- Holds a smouldering moxa cylinder, 30 x 35 mm, glowing face down over a patient. 100 a year.
- Datum: seat on an insulating sleeve, z = 0, up positive. The sleeve has a 60 mm bore above the seat and 54 mm through it; an M3 screw enters at 180°, z = 3.
- Above: a 60 mm socket from z = 10 to 22, entered blind. Tar drips from a lip of 45 to 48 mm diameter at z = 22 and must be caught. Outside the lip there is room up to z = 26.
- Mouth at z = -65, closed by a sprung flap with a 33 mm gauze disc. Its hinge, 12 mm wide, is screwed on at -45° by M2 screws 9 and 16 mm above the mouth.
- Igniter: M6 x 0.75, at 28°, z = -57.8; its 4.6 mm rod lies under the moxa.
- Smoke round the cup's outside must also be drawn in, but no embers let out.
- A wire clip over the moxa needs two opposite holds.

Glowing moxa rules out plastics. The cup is turned from 6061 bar and anodised against tar; holes and flats follow on the mill.

The barrel is 40 mm outside with a 32 mm bore, so the moxa has 1 mm all round and the 4 mm wall takes the igniter's thread. Two holes for 2 mm pins, 120° either side of the igniter, complete a three-point rest. The mouth is recessed to 34 mm, 1 mm deep, for the gauze disc. A flat seats the hinge.

Eight 6 mm vents at z = -8, above the moxa, draw in the smoke from outside. A groove 12 mm wide and 0.5 mm deep takes a band of gauze over them. The wire clip snaps into two opposite vents.

The collar is 59.7 mm across and rises to z = 25. Its tapered top finds the socket. Inside it a gutter, 6 mm wide and 8 mm deep, lies under the drip lip.

The model, in CadQuery:

```python
"""Moxa cup. Its seat, z = 0 in the brief, lies at z = -83 here; up is positive in both."""

import cadquery as cq

PITCHES = {2: 0.4, 2.5: 0.45, 3: 0.5, 4: 0.7, 5: 0.8, 6: 1, 8: 1.25, 10: 1, 12: 1, 16: 1.5, 24: 1.5}
LEAD = 0.5


def spaced(count, first=0):
    return [first + 360 * k / count for k in range(count)]


TOWER_Z = -73
CUP_RIM = 60
CUP_COLLAR = 15
CUP_SEAT = TOWER_Z - 10
GUTTER_D, GUTTER_W, GUTTER_TOP, GUTTER_DEPTH = 52, 6, TOWER_Z + 9, 8
CUP_D = 40
CUP_BORE = 32
CUP_Z = -148
SCREEN_BORE = 34
SCREEN_TOP = CUP_Z + 1
HINGE_FLAT = CUP_D / 2 - 0.5
HINGE_H = 19
FLAP_ANGLE = -45
HINGE_SCREWS = [CUP_Z + z for z in (9, 16)]
MOXA_Z = CUP_Z + 9.5
IGNITER_ANGLE, *PIN_ANGLES = spaced(3, 28)
ROD_D = 4.6
PIN_D = 2
VENT_D, VENT_Z, VENT_GROOVE_D, VENT_GROOVE_W = 6, CUP_SEAT - 8, CUP_D - 1, 12
IGNITER_THREAD = 6
CUP_WALL = (CUP_D - CUP_BORE) / 2


def revolved(*points):
    """A round piece, from corners (diameter, z) or (diameter, z, chamfer) of half its section."""
    flat, outline = [cq.Vector(p[0] / 2, p[1]) for p in points], []
    for k, (p, at) in enumerate(zip(points, flat)):
        if len(p) > 2:
            for to in (flat[k - 1], flat[(k + 1) % len(flat)]):
                outline.append(at + (to - at).normalized() * p[2])
        else:
            outline.append(at)
    return (
        cq.Workplane("XZ")
        .polyline([(v.x, v.y) for v in outline])
        .close()
        .revolve(360, (0, 0, 0), (0, 1, 0))
    )


def drill_depth(d, depth):
    return depth + 2 * PITCHES[d]


def tapped(d, depth):
    """A blind thread with its tap hole, down from z = 0."""
    core, end = d - PITCHES[d], -drill_depth(d, depth)
    return revolved((0, 0), (d, 0), (d, -depth), (core, -depth), (core, end), (0, end - 0.3 * core))


def wall_hole(d, angle, z, start=CUP_D / 2):
    """A drill through the cup wall, inward from a radius."""
    return (
        cq.Workplane("YZ", origin=(start, 0, z))
        .circle(d / 2)
        .extrude(-(CUP_WALL + 1))
        .rotate((0, 0, 0), (0, 0, 1), angle)
    )


def moxa_cup_blank():
    """The turned cup, with its gutter and vent groove."""
    rim, top = CUP_RIM - 0.3, TOWER_Z + CUP_COLLAR
    gutter_bore, gutter_floor = GUTTER_D - 2 * GUTTER_W, GUTTER_TOP - GUTTER_DEPTH
    groove_low, groove_high = VENT_Z - VENT_GROOVE_W / 2, VENT_Z + VENT_GROOVE_W / 2
    return revolved(
        (SCREEN_BORE, CUP_Z, 0.3),
        (CUP_D, CUP_Z, LEAD),
        (CUP_D, groove_low),
        (VENT_GROOVE_D, groove_low),
        (VENT_GROOVE_D, groove_high),
        (CUP_D, groove_high),
        (CUP_D, CUP_SEAT),
        (rim, CUP_SEAT, LEAD),
        (rim, top - 5),
        (GUTTER_D + 3, top),
        (GUTTER_D, top),
        (GUTTER_D, gutter_floor),
        (gutter_bore, gutter_floor),
        (gutter_bore, GUTTER_TOP),
        (CUP_BORE, GUTTER_TOP, 2),
        (CUP_BORE, SCREEN_TOP),
        (SCREEN_BORE, SCREEN_TOP),
    )


hinge_flat = (
    cq.Workplane("XY", origin=(HINGE_FLAT + 1, 0, CUP_Z))
    .box(2, CUP_D, HINGE_H + 1, centered=(True, True, False))
    .rotate((0, 0, 0), (0, 0, 1), FLAP_ANGLE)
)
part = moxa_cup_blank().cut(hinge_flat)

for angle in spaced(8):
    part = part.cut(wall_hole(VENT_D, angle, VENT_Z))
part = part.cut(wall_hole(IGNITER_THREAD, IGNITER_ANGLE, MOXA_Z - ROD_D / 2))
for angle in PIN_ANGLES:
    part = part.cut(wall_hole(PIN_D, angle, MOXA_Z - PIN_D / 2))
for z in HINGE_SCREWS:
    part = part.cut(wall_hole(2, FLAP_ANGLE, z, HINGE_FLAT))

cup_thread = (
    tapped(3, 8)
    .rotate((0, 0, 0), (0, 1, 0), -90)
    .translate((-CUP_RIM / 2, 0, CUP_SEAT + 3))
)
result = part.cut(cup_thread)
```
